When power fails, this part must fall out of the bottom of an underwater vehicle and give it at least 0.8 kg of extra lift.

It hangs in a flooded round pocket of 44 mm bore. Measured down from the face of the holding magnet, the pocket's rim is at 93.5 mm; on deck a turn-button closes across that rim. The magnet is 40 mm across, holds 200 N on bare steel, and lets go when its current stops. Nothing else may hold the part: no rust, no leftover magnetism, no jamming at an angle.

It is lost at each emergency and replaced by the crew, on deck, with wet hands. Sea and fresh water. Allow for 20 a year with new vehicles.

The magnet needs iron and the pocket is small, so a solid steel slug is both armature and ballast. In S235 it is cheap enough to lose.

It is 42 mm across, 1 mm clear of the bore all round, and 93 mm long, which leaves 0.5 mm above the turn-button. That gives 129 cm³ and 1.01 kg. In sea water it weighs 0.88 kg, above the 0.8 asked for.

The slug is turned with flat ends and 1 mm chamfers. Both ends are alike, so the crew cannot put it in the wrong way up.

Zinc under a powder coat keeps rust from growing it into the bore. The coat also keeps a thin gap at the magnet, so leftover magnetism cannot hold on. It costs some of the 200 N, but the slug weighs only 10 N in air.

The model, in FreeCAD:

```python
"""Drop weight. 1 kg, 0.88 in water; it falls out when the power fails. Its zinc and powder coat keep rust and remanence from holding it.

z points down from the hull's axis; the magnet's face is at z = 8.
"""

import FreeCAD as App
import Part
from FreeCAD import Vector

CUP_BORE_R = 22
MAGNET_FACE = 8
DROP_PLAY = 1
DROP_FACE = 101


def barrel(r, z0, z1, edge):
    """A round face with both edges broken."""
    return [(r - edge, z0), (r, z0 + edge), (r, z1 - edge), (r - edge, z1)]


DROP_OUTSIDE = barrel(CUP_BORE_R - DROP_PLAY, MAGNET_FACE, DROP_FACE, 1)


def half_section(outside):
    """The section to revolve about z. It closes on the axis."""
    points = [*outside, (0, outside[-1][1]), (0, outside[0][1]), outside[0]]
    return Part.Face(Part.makePolygon([Vector(r, 0, z) for r, z in points]))


weight = half_section(DROP_OUTSIDE).revolve(Vector(0, 0, 0), Vector(0, 0, 1), 360)

result = weight
Part.show(result)
```
